- The right half of a sprung fork that carries the nose wheel of a light aircraft. A mirrored half stands on the left.
- Datum: the steering strut's axis at the underside of its foot; x forward, y left, z up.
- The foot can be bored up to 5 mm wide and 17 mm deep, upward from (0, -2.85, 0).
- An M3 set screw from the foot's front, 8 mm above its underside, holds what stands in the bore.
- The wheel turns on an M8 axle along y, at x = -78, z = -198.
- Beside the wheel the leg's inner face bears on a washer at y = -12.6. The tyre is 110 mm across and reaches to y = -10.
- Load: 12 N standing, 50 N upward at the axle on rough ground, with visible give.
- Rain and grit. 30 a year.

Spring, leg and axle eye can all be one bent wire, with no joints to work loose. I use 4.5 mm spring steel. Bare, it would rust in the rain and crack from the pits, so the bent leg gets a zinc-flake coat, about 0.01 mm thick; a 4.6 mm bore takes it. The wire is blasted clean for this, not pickled: acid or zinc plating could make it brittle with hydrogen.

The wire goes 17 mm up into the foot, where the set screw holds it, and runs down to a coil of two turns, 10 mm in mean radius, whose middle is 38 mm below the foot. The coil also moves the wire outward, at 6 mm a turn, from 2.85 to 14.85 mm off centre, so the leg passes the tyre with 2.6 mm to spare. From there 174 mm of straight wire trail back at 24° to an eye of three quarters of a turn, 8.5 mm inside, for the M8 axle.

At 50 N the shank sees 50 x 78 / 8.95 = 436 MPa, low for spring wire. The axle rises about 15 mm, and half of that comes from the coil; a plain bent leg would ride much harder.

The model, in CadQuery:

```python
"""Spring leg right, in the aircraft's coordinates: the brief's datum lies at (950, 0, 253)."""

import math
import cadquery as cq

NOSE_AXLE = (872, 0, 55)
NOSE_HUB_WIDTH = 16
BEARING_FLANGE = (18, 1.1)
AXLE_RING = 1.9
NOSE_BEARING_FACE = NOSE_HUB_WIDTH / 2 + BEARING_FLANGE[1]
STRUT_X = 950
STRUT_FOOT = 253
WIRE_D, COIL_R, COIL_Z, COIL_PITCH, COILS, EYE_R, EYE_ANGLE = 4.5, 10, 215, 6, 2, 6.5, 270
LEG_DEPTH = 17
Z = cq.Vector(0, 0, 1)


def sin(angle):
    return math.sin(math.radians(angle))


def cos(angle):
    return math.cos(math.radians(angle))


def fork_leg():
    """The angle by which the nose wheel's legs trail, their straight length, and their distance from the centre line above and below the coil."""
    run, drop = STRUT_X - COIL_R - NOSE_AXLE[0], COIL_Z - NOSE_AXLE[2]
    length = math.sqrt(run ** 2 + drop ** 2 - (COIL_R - EYE_R) ** 2)
    angle = math.degrees(math.atan2(run, drop) + math.atan2(COIL_R - EYE_R, length))
    low = NOSE_BEARING_FACE + AXLE_RING + WASHERS[8][2] + WIRE_D / 2
    return angle, length, low - COILS * COIL_PITCH, low


def coil_skew():
    """Each half turn of the coil stands askew by this angle."""
    return math.degrees(math.asin(COIL_PITCH / (4 * COIL_R)))


def arc(centre, radius, start, sweep):
    return cq.Edge.makeThreePointArc(
        *(centre + cq.Vector(cos(a), 0, -sin(a)) * radius for a in (start, start + sweep / 2, start + sweep))
    )


def make_spring_leg_left():
    """Spring wire, zinc-flake coated once bent: a shank for the strut, the coil, the trailing leg and an eye for the axle."""
    angle, length, high, low = fork_leg()
    top = cq.Vector(STRUT_X, high, STRUT_FOOT + LEG_DEPTH)
    coil = cq.Vector(STRUT_X - COIL_R, low, COIL_Z)
    axle = cq.Vector(NOSE_AXLE[0], low, NOSE_AXLE[2])
    turns = [
        cq.Vector(STRUT_X - k % 2 * 2 * COIL_R * cos(coil_skew()), high + k * COIL_PITCH / 2, COIL_Z)
        for k in range(2 * COILS + 1)
    ]
    bend, eye = arc(coil, COIL_R, 0, angle), arc(axle, EYE_R, angle, EYE_ANGLE)
    path = cq.Wire.assembleEdges([
        cq.Edge.makeLine(top, turns[0]),
        *(cq.Edge.makeTangentArc(turns[k], Z if k % 2 else Z * -1, turns[k + 1]) for k in range(2 * COILS)),
        bend,
        cq.Edge.makeLine(bend.endPoint(), eye.startPoint()),
        eye,
    ])
    return (
        cq.Workplane("XY", origin=top.toTuple())
        .circle(WIRE_D / 2)
        .sweep(path, transition="transformed")
    )


WASHERS = {3: (7, 3.2, 0.5), 4: (9, 4.3, 0.8), 5: (10, 5.3, 1), 8: (16, 8.4, 1.6)}  # ISO 7089: outside, bore, thickness
left = make_spring_leg_left()

result = left.mirror("XZ")
```
